The belly of a toy quadcopter has an opening for its cell; we need the door. Datum: craft's centre, x to the nose, z from the ground, outer face at z = 11.8.

- Opening: x = 22 to -29.5, half width 12.1 mm, narrowing from x = -21.6 to 9 mm at the rear.
- Hinge: 1 mm pin across at x = 19.86, z = 13.6, held outside y = ±12.2. It must open 100 degrees.
- Rear edge: a ledge, top at z = 13.7, with a fingernail notch under it. Free height to z = 24.
- Lock: M1.6 insert at (-26.9, 6.5), face at z = 15.4. Its screw is 6 mm long with 2.4 mm of thread and a 1.15 mm neck, and must stay on the door.
- Cell: 32 x 20.5 mm, 9.5 g, centred, on a 12 mm square pad. It warms up and needs air.
- A loose connector fills x = -24.3 to -18.3.

1 m falls. 100,000 a year, silver.

The door must shut by hand and open only with a tool. It is ABS, moulded and painted silver.

The plate is 1 mm thick, with a gap of 0.2 mm at its sides and rear. Eight slots, 1.4 x 16 mm, let air to the cell and leave the middle whole for the pad. Flanges up to 3.4 mm high along both sides give back stiffness.

Two knuckles, 4.5 mm wide, turn on the pin in 1.1 mm bores.

The latch is an arch, 5.9 mm wide at its foot, 5.5 mm at its top and 1.2 mm thick, standing behind the connector. Its height makes it gentle: the barb moves 0.5 mm to pass the ledge, so a 6.8 mm leg strains by 1.5 x 1.2 x 0.5 / 6.8² = 1.9 %, and the arch's own give lowers that.

The lock screw passes a 1.4 mm hole. Its thread is turned through once, and then only the neck lies there. A turret 2.6 mm high hides the undone thread, so the door can swing with its screw in place.

The model, in CadQuery:

```python
"""Battery door."""

import math
import cadquery as cq

SEAM = 23.5                        # the level joint of the two shells
WALL = 0.9
DRAFT = 1
BAY_FLOOR = 11.8
DOOR_PLAN, DOOR_GAP, DOOR_OPENS, DOOR_TOP = ((22, 12.1), (-21.6, 12.1), (-29.5, 9)), 0.2, 100, BAY_FLOOR + 1   # the opening
(DOOR_FRONT, DOOR_HALF), DOOR_REAR = DOOR_PLAN[0], DOOR_PLAN[-1][0]
HINGE_HIGH = 1.8
HINGE_PIN_D = 1
KNUCKLE_R = 1.5
KNUCKLE_W = 4.5
HINGE = (DOOR_FRONT - HINGE_HIGH * math.tan(math.radians(DOOR_OPENS / 2)), 0, BAY_FLOOR + HINGE_HIGH)   # the open door lies against the bay's front edge, far from the plug
LATCH_X = (DOOR_REAR + DOOR_GAP, -24.9)
LATCH_HALF = 3
LATCH_THICK = 1.2
LATCH_BEND_Z = 21
LATCH_BARB = 0.7
LATCH_LEAN = 3
NAIL_DEEP = 1
LEDGE = BAY_FLOOR + NAIL_DEEP + WALL
BARB_Z = (LEDGE + 0.1, LEDGE + 0.5)
LOCK_AT = (-26.9, 6.5)
LOCK_LONG = 6
LOCK_THREAD = 2.4
LOCK_HOLE_D = 1.4
TURRET_D, TURRET_BORE, TURRET_TOP = 3.7, 1.9, BAY_FLOOR + LOCK_LONG - LOCK_THREAD
DOOR_VENTS, DOOR_VENT = (-15.5, -13, -10.5, -8, 8, 10.5, 13, 15.5), (1.4, 16)
FLANGE_W, FLANGE = 1, ((-19, 1), (-8, 2), (6, 3.4), (HINGE[0], 3.4))   # along each edge of the door: x, height


def peg(d, z0, z1, at=(0, 0), draft=DRAFT):
    """A round boss or core pin: d across at z0, narrowing toward z1 by draft."""
    high = z1 - z0
    cone = cq.Solid.makeCone(d / 2, d / 2 - high * math.tan(math.radians(draft)), high, cq.Vector(*at, z0))
    return cq.Workplane(obj=cone)


def rib(xs, ys, z0, z1, draft=DRAFT):
    """A rib or a blade of steel: xs by ys at z0, narrowing toward z1 by draft."""
    (x0, x1), (y0, y1) = xs, ys
    return (
        cq.Workplane("XY", origin=((x0 + x1) / 2, (y0 + y1) / 2, z0))
        .rect(x1 - x0, y1 - y0)
        .extrude(z1 - z0, taper=draft)
    )


def latch_profile(inset=0):
    """The latch's arch as seen from the side, or the room inside it; its legs spread downward."""
    x0, x1 = LATCH_X[0] + inset, LATCH_X[1] - inset
    lean = (LATCH_BEND_Z - DOOR_TOP) * math.tan(math.radians(LATCH_LEAN))
    foot = BAY_FLOOR - (2 if inset else 0)
    return (
        cq.Workplane("XZ")
        .moveTo(x1 - lean, LATCH_BEND_Z)
        .threePointArc(((x0 + x1) / 2, LATCH_BEND_Z + (x1 - x0) / 2 - lean), (x0 + lean, LATCH_BEND_Z))
        .lineTo(x0, BARB_Z[0])
        .lineTo(x0, foot)
        .lineTo(x1, foot)
        .lineTo(x1, DOOR_TOP)
        .close()
    )


half = DOOR_HALF - DOOR_GAP

# the plate, with its vents and the notch for the latch
plan = ((HINGE[0] + 0.9 + DOOR_GAP, DOOR_HALF), *DOOR_PLAN[1:])
door = (
    cq.Workplane("XY", origin=(0, 0, DOOR_TOP))
    .polyline([*plan, *((x, -y) for x, y in plan[::-1])])
    .close()
    .offset2D(-DOOR_GAP, "intersection")
    .extrude(BAY_FLOOR - DOOR_TOP)
    .edges("|Z")
    .fillet(0.5)
)
notch = (
    cq.Workplane("XY", origin=(LATCH_X[1] - LATCH_THICK - 3, 0, DOOR_TOP))
    .rect(6, 2 * LATCH_HALF + 2)
    .extrude(BAY_FLOOR - DOOR_TOP)
)
vents = (
    cq.Workplane("XY", origin=(0, 0, DOOR_TOP))
    .pushPoints([(x, 0) for x in DOOR_VENTS])
    .slot2D(DOOR_VENT[1], DOOR_VENT[0], 90)
    .extrude(BAY_FLOOR - DOOR_TOP)
)
door = door.cut(notch).cut(vents)

# the flanges and the hinge's knuckles
flange = (
    cq.Workplane("XZ")
    .polyline([
        (FLANGE[0][0], DOOR_TOP),
        (FLANGE[-1][0], DOOR_TOP),
        *((x, DOOR_TOP + high) for x, high in FLANGE[::-1]),
    ])
    .close()
    .extrude(half, both=True)
    .intersect(rib((FLANGE[0][0], FLANGE[-1][0]), (half - FLANGE_W, half), DOOR_TOP, SEAM, 0.6))
)
knuckle = (
    cq.Workplane("XZ", origin=(0, half, 0))
    .moveTo(HINGE[0] - KNUCKLE_R, DOOR_TOP)
    .lineTo(HINGE[0] + KNUCKLE_R, DOOR_TOP)
    .lineTo(HINGE[0] + KNUCKLE_R, HINGE[2])
    .threePointArc((HINGE[0], HINGE[2] + KNUCKLE_R), (HINGE[0] - KNUCKLE_R, HINGE[2]))
    .close()
    .extrude(KNUCKLE_W)
)
for part in (flange, knuckle):
    door = door.union(part).union(part.mirror("XZ"))

# the latch
tip = LATCH_X[0]
barb = (
    cq.Workplane("XZ")
    .polyline([
        (tip + 0.6, BARB_Z[0]),
        (tip + 0.6, BARB_Z[1] + 2.3),
        (tip - LATCH_BARB, BARB_Z[1]),
        (tip - LATCH_BARB, BARB_Z[0]),
    ])
    .close()
    .extrude(LATCH_HALF, both=True)
)
latch = (
    latch_profile()
    .extrude(LATCH_HALF, both=True)
    .union(barb)
    .cut(latch_profile(LATCH_THICK).extrude(LATCH_HALF + 1, both=True))
    .intersect(rib((LATCH_X[0] - 2, LATCH_X[1] + 1), (-LATCH_HALF + 0.05, LATCH_HALF - 0.05), BAY_FLOOR - 1, SEAM + 1))
)
door = door.union(latch)

# the lock screw's turret, and the bores
lock_hole = cq.Workplane("XY", origin=(*LOCK_AT, BAY_FLOOR)).circle(LOCK_HOLE_D / 2).extrude(DOOR_TOP - BAY_FLOOR)
hinge_bore = cq.Workplane("XZ", origin=HINGE).circle((HINGE_PIN_D + 0.1) / 2).extrude(DOOR_HALF + 2, both=True)
door = (
    door.union(peg(TURRET_D, DOOR_TOP, TURRET_TOP, LOCK_AT))
    .cut(peg(TURRET_BORE, DOOR_TOP, TURRET_TOP, LOCK_AT, -DRAFT))
    .cut(lock_hole)
    .cut(hinge_bore)
)

result = door
```
